A rubber curtain hangs on the steel flap of a suction mouth. On its own it would pucker between its screws, so this part presses it on along its length.

Datum: the middle of the flap; heights from the road.
- The curtain is 3 mm thick, 554 mm long, and reaches from 20 to 80 mm high.
- Five M5 button-head screws, heads 9.5 mm, stand at 0, ±125 and ±250 mm, 64 mm high. Each presses with about 500 N.
- The curtain has upright slots of 6 x 16 mm at the screws, to be covered when it hangs at its middle height.
- Slits rise in the curtain to a height of 50 mm; the rubber below that must bend freely.
- Between screws the part may bow by 0.3 mm at most.
- Water, grit and salt. One per machine, 100 a year.

What matters is stiffness between screws. Spread over 125 mm, 500 N is 4 N/mm. A flat steel strip 24 mm wide and 4 mm thick has a second moment of 128 mm⁴.

It bows most in the two outer bays, because it is free to tilt at the last screw. As a beam on five evenly spaced supports it bows there by 0.0065 x 4 x 125⁴ / (210,000 x 128) = 0.24 mm, within the limit of 0.3 mm. At 3 mm thick, with a second moment of 54 mm⁴, it would bow there by 0.56 mm, miss the limit by 0.26 mm and let the rubber pucker.

The width follows from the curtain. The strip reaches from 52 to 76 mm high, so it covers the slots with 4 mm to spare above and below, and its lower edge stays 2 mm above the slits. It is 536 mm long and ends 18 mm beyond the outer screws.

It is cut from S235 on the laser with five 5.5 mm holes and 3 mm corner radii, then powder coated. It stays a loose piece, so that a worn curtain can be lowered by slackening the screws.

The part in build123d (millimetres):

```python
"""Flap strip, drawn lying flat: x runs along the flap from its middle, y is the height from the road, and z the strip's thickness."""

import math
from build123d import *

MOUTH_W = 558
FLAP_W = MOUTH_W - 4
CURTAIN_PITCH = 125
RUBBER_SCREW_Z = 64
STRIP_W = 24
STRIP_T = 4


def outline(corners, grow=0):
    """A face through (u, v) or (u, v, corner radius), grown all round by `grow`."""
    spots = [Vector(c[0], c[1]) for c in corners]
    hand = math.copysign(1, sum(a.cross(b).Z for a, b in zip(spots, spots[1:] + spots[:1])))
    stops = []
    for k, corner in enumerate(corners):
        into, out = (spots[k] - spots[k - 1]).normalized(), (spots[(k + 1) % len(spots)] - spots[k]).normalized()
        turn = math.atan2(into.cross(out).Z, into.dot(out)) * hand
        outward = (into + out).normalized().cross(Vector(0, 0, hand))
        tip = spots[k] + outward * grow / math.cos(turn / 2)
        r = corner[2] + grow * math.copysign(1, turn) if len(corner) > 2 else 0
        reach = r * abs(math.tan(turn / 2))
        stops.append((tip - into * reach, tip - outward * math.copysign(r, turn) * (1 / math.cos(turn / 2) - 1), tip + out * reach) if r > 0 else (tip,))
    edges = []
    for before, here in zip(stops[-1:] + stops, stops):
        edges += [Edge.make_line(before[-1], here[0])] if (before[-1] - here[0]).length > 1e-6 else []
        edges += [Edge.make_three_point_arc(*here)] if len(here) > 1 else []
    face = Face(Wire(edges))
    return face if face.normal_at().Z > 0 else -face


def bore(d, places, reach=10):
    """Holes in the piece being built, along z of each place and `reach` to either side."""
    add([place * Solid.make_cylinder(d / 2, 2 * reach, Plane.XY.offset(-reach)) for place in places], mode=Mode.SUBTRACT)


def window(u0, u1, v0, v1, r=5):
    return outline([(u0, v0, r), (u1, v0, r), (u1, v1, r), (u0, v1, r)])


def plate(face, t, *holes):
    """A flat piece on z = 0, with holes given as (diameter, places)."""
    with BuildPart() as flat:
        extrude(face, amount=t, dir=(0, 0, 1))
        for d, places in holes:
            bore(d, places, t + 1)
    return flat.part


CURTAIN_HOLES = [Pos(k * CURTAIN_PITCH, RUBBER_SCREW_Z) for k in range(-2, 3)]
length = FLAP_W
holes = CURTAIN_HOLES

result = plate(window(9 - length / 2, length / 2 - 9, RUBBER_SCREW_Z - STRIP_W / 2, RUBBER_SCREW_Z + STRIP_W / 2, 3), STRIP_T, (5.5, holes))
```
